Above each side opening of a forklift's battery bay, a member must join the front wall to the rear wall. They stand 547 mm apart. We need 200 a year.

Measure from the front wall and from the walls' top edge. The member's top is level with that edge. Cover screws, M6, come down into it at 37, 182, 277 and 507 mm, 6 mm inside the truck's outer face. A 6 mm shelf meets its inner face, with its underside 207 mm below the top. A 30 x 20 mm crossbar meets the same face at the top, at 218 mm. On one side of the truck the rear wall's corner is cut away for the battery connector, from the top edge to 82 mm below it; the member's end meets the wall only under that. The battery and its leads need the bay clear from 212 mm below the top.

When the mast's tilt cylinders reach relief pressure, each side carries 16 kN along the truck and 6 kN·m of bending at its ends, in the upright plane. The truck works indoors.

Bending in the upright plane calls for height, and the shelf already fixes a useful one: 207 mm. A plain plate of that height does the work of a beam.

The cover screws decide the thickness. An M6 thread in the top edge needs metal on both sides, and 12 mm leaves 3 mm each way. Over the full height the stress is then low: 6,000,000 / 85,700 mm³ = 70 MPa in bending, plus 16,000 / 2,484 mm² = 6 MPa along it. At the connector's cut-out only the lower 125 mm of the end meets the rear wall, and the middle of that joint lies 41 mm under the plate's own: (6,000,000 + 16,000 x 41) / 31,250 mm³ = 213 MPa, plus 16,000 / 1,500 mm² = 11 MPa. S355 yields at 355 MPa, so the plate holds there too, but that end must be welded through its full 12 mm. It is drawn square, which doesn't fuse through at this thickness, and flush with the wall's edge, which leaves no room for a fillet outside: on the connector's side only, the lower 125 mm of the end must be ground to a bevel from the outer face before welding. S355 matches the walls it is welded to.

The blank is a laser-cut rectangle of 547 x 207 mm with no openings. The four M6 threads are 14 mm deep, drilled in a jig. They sit at mid-thickness, so the same part serves both sides of the truck.

CAD program (FreeCAD, mm):

```python
"""Header.

Lies flat: x runs from the front wall (553) to the rear wall (1100), y up to the walls' top edge (1392), z through the thickness.
x counts from the truck's nose and y from the ground.
"""

import FreeCAD as App
import Part
from FreeCAD import Vector
from math import radians, tan

WALL_T = 25
BULKHEAD_Y = 528
REAR_Y = 1100
BAY_Y = BULKHEAD_Y + WALL_T
WALL_TOP = 1392
HEADER_T = 12
HEADER_Z = 1185
TRAY_SCREW_YS = (830, 1060)
HATCH_SCREW_YS = (590, 735)
PITCH = {3: 0.5, 4: 0.7, 5: 0.8, 6: 1, 8: 1.25, 10: 1.5, 12: 1.75, 16: 2, 20: 2.5}
DOWN = Vector(0, -1, 0)


def blind(d, depth, places):
    """Holes that end in the drill's point."""
    tools = []
    for p in places:
        tools.append(Part.makeCylinder(d / 2, depth, p, DOWN))
        tools.append(Part.makeCone(d / 2, 0, d / 2 * tan(radians(31)), p + DOWN * depth, DOWN))
    return tools


def tapped(d, depth, places):
    """Blind threads, with the tap drill's hole under them."""
    threads = [Part.makeCylinder(d / 2, depth, p, DOWN) for p in places]
    return threads + blind(d - PITCH[d], depth + 3 * PITCH[d], places)


plate = Part.makeBox(REAR_Y - BAY_Y, WALL_TOP - HEADER_Z, HEADER_T, Vector(BAY_Y, HEADER_Z, 0))
for hole in tapped(6, 14, [Vector(y, WALL_TOP, HEADER_T / 2) for y in HATCH_SCREW_YS + TRAY_SCREW_YS]):
    plate = plate.cut(hole)

result = plate.removeSplitter()
Part.show(result)
```
